- Spreads the pressure of an exoskeleton's thigh strap over the front of the thigh.
- The strap is webbing 30 mm wide. Its inner face lies on a circle of radius 78.85 mm, which is the datum; beyond about 149°, where the strap's sewn-back end stops, it lies 1.6 mm farther out. Angles run from the leg's outer side round the front.
- The strap's two anchor bars lie at about 5° and 182°; the pad must stay clear of both.
- At peak the strap pulls the thigh back with 90 N.
- The thigh tapers, so the pad's upper and lower edges need different lengths.
- Worn over clothing for hours, with sweat.
- 20 a year.

Faced foam, 4 mm thick, is cut flat with a knife and sewn to the strap, which bends it to its curve. At 20 a year it needs no mould. Past 149° the stitches draw the foam out over the 1.6 mm step in the strap; the program draws it on the plain circle.

The pad is 46 mm wide, 8 mm more than the webbing on each side, so the strap's edges do not reach the skin. It runs from about 12.5° to 167°, short of both anchor bars. Seen from the front it covers about 145 x 46 mm, so 90 N would press with 13.5 kPa if all of it bore evenly; the bare webbing would give about 21. But only foam backs the 8 mm margins, and they carry little: under the webbing the pressure stays nearer 21 kPa. So the pad as drawn softens the webbing's edges but hardly spreads its pressure, as it should. Eight cross strips of 1 mm polyethylene, 20 x 46 mm with rounded corners, must be sewn in between webbing and foam, one between each two neighbouring notches. At 13.5 kPa their 8 mm ends bend by only about 0.1 mm, so the margins bear too, and the notches can still close.

A plain strip would pucker along one edge on a tapering thigh. Nine notches in each edge, 3 mm wide and 5 deep, stand 18° apart. They can close by up to 27 mm in all on the shorter edge. Between opposite notches 36 mm of foam remains, still wider than the strap.

CAD program (CadQuery, mm):

```python
"""Thigh pad, as it lies on the leg: x points outward, y to the rear, z up from the pad's middle.

The datum circle's centre is at x = -5, y = -21.5. Angles round the front, positive in the brief, are negative here.
"""

import math
import cadquery as cq

WEB, LAYER, FOAM = 1.5, 1.6, 4
THIGH_PAD_W = 46
THIGH_GIRTH = (-5, -21.5, 81.2)
PAD_STARTS = (14, 32)
PAD_END = 166
NOTCH, NOTCH_STEP = (3, 5), 18


def polar(r, angle):
    return (r * math.cos(math.radians(angle)), r * math.sin(math.radians(angle)))


def beside(centre, r, angle, run):
    """An end of a band that lies on a circle as far as this angle and runs on along the tangent."""
    (u, v), (du, dv) = polar(r, angle), polar(run, angle + 90)
    return (centre[0] + u + du, centre[1] + v + dv)


*centre, r = THIGH_GIRTH
r -= LAYER + (WEB + FOAM) / 2
start, end = -PAD_STARTS[0], -PAD_END
middle = (start + end) / 2
outer, inner = r + FOAM / 2, r - FOAM / 2

pad = (
    cq.Workplane("XY")
    .moveTo(*beside(centre, outer, start, 2))
    .lineTo(*beside(centre, outer, start, 0))
    .threePointArc(beside(centre, outer, middle, 0), beside(centre, outer, end, 0))
    .lineTo(*beside(centre, outer, end, -1))
    .lineTo(*beside(centre, inner, end, -1))
    .lineTo(*beside(centre, inner, end, 0))
    .threePointArc(beside(centre, inner, middle, 0), beside(centre, inner, start, 0))
    .lineTo(*beside(centre, inner, start, 2))
    .close()
    .extrude(THIGH_PAD_W / 2, both=True)
)

for side in (-1, 1):
    notches = (
        cq.Workplane("XY", origin=(*centre, side * THIGH_PAD_W / 2))
        .polarArray(r, -NOTCH_STEP, -NOTCH_STEP, 9, fill=False)
        .box(2 * FOAM, NOTCH[0], 2 * NOTCH[1])
    )
    pad = pad.cut(notches)

result = pad
```
